A hose spigot turns slowly under water in this plain bearing, which keeps a pool cleaner's hose from winding up. From the top face of the collar that holds it, the seat goes 7 mm down and is 42.2 mm across at the bottom and 42.4 mm near the top; a loose washer lies directly below. The collar is 56 mm across, and its top has two openings, out to 52.4 mm across, that should be covered. The spigot's journal is 38 mm, and its flange, 57 mm across, is pressed down by suction with about 35 N. Sand will get in, nothing will be greased, and the bearing mustn't turn in its seat. The yearly need is 40,000.

Acetal runs wet and ungreased against the spigot, so one injection-moulded flanged sleeve does for both the journal and the thrust.

The bore is 38.5 mm: 0.25 mm all round the journal turns easily and lets fine sand wash through. The sleeve has a 1.6 mm wall and is 7 mm long, flush with the bottom of the seat. The flange, 54 mm across and 1.5 mm thick, covers the collar's openings. Suction's 35 N lies on about 1,050 mm², only 0.03 MPa.

A full press fit would close the bore by an uncertain amount. The sleeve is instead loose in the seat, and six small ribs on it are crushed by 0.1 to 0.2 mm. At their lower ends that is 0.27 mm in diameter, so they hold it still and centred only while the mouldings' scatter takes up less: the seat's diameter and the diameter across the ribs must each be kept within ±0.12 mm. A chamfer on the sleeve's end and ribs that taper downward help it in.

CAD program (build123d, mm):

```python
"""Swivel bearing."""

from build123d import *

FIT = 0.25                      # play of moulded pieces that move
JOURNAL_D = 38
BUSH_WALL, BUSH_L, BUSH_FLANGE_D, BUSH_FLANGE_T = 1.6, 7, 54, 1.5
CRUSH_RIBS, CRUSH_R, CRUSH_H = 6, 0.8, 0.55   # press the bearing into the collar
BUSH_BORE = JOURNAL_D + 2 * FIT
BUSH_D = BUSH_BORE + 2 * BUSH_WALL


def outline(points, plane=Plane.XY):
    """A face on the plane, bounded by straight lines."""
    with BuildSketch(plane) as sketch:
        with BuildLine():
            Polyline(points, close=True)
        make_face()
    return sketch.sketch


def turned(points):
    """A body of revolution about z from its (r, z) corners."""
    with BuildPart() as ring:
        revolve(outline(points, Plane.XZ), Axis.Z)
    return ring.part


bore, r = BUSH_BORE / 2, BUSH_D / 2
with BuildPart() as bush:
    add(turned([(bore, -BUSH_L), (r - 0.5, -BUSH_L), (r - 0.03, -BUSH_L + 0.5), (r + 0.05, 0), (BUSH_FLANGE_D / 2, 0), (BUSH_FLANGE_D / 2 - 0.05, BUSH_FLANGE_T), (bore + 0.5, BUSH_FLANGE_T), (bore + 0.1, BUSH_FLANGE_T - 0.4)]))
    with PolarLocations(r + CRUSH_H - CRUSH_R, CRUSH_RIBS):
        Cone(CRUSH_R - 0.15, CRUSH_R, BUSH_L - 1, align=(Align.CENTER, Align.CENTER, Align.MAX))

result = bush.part
```
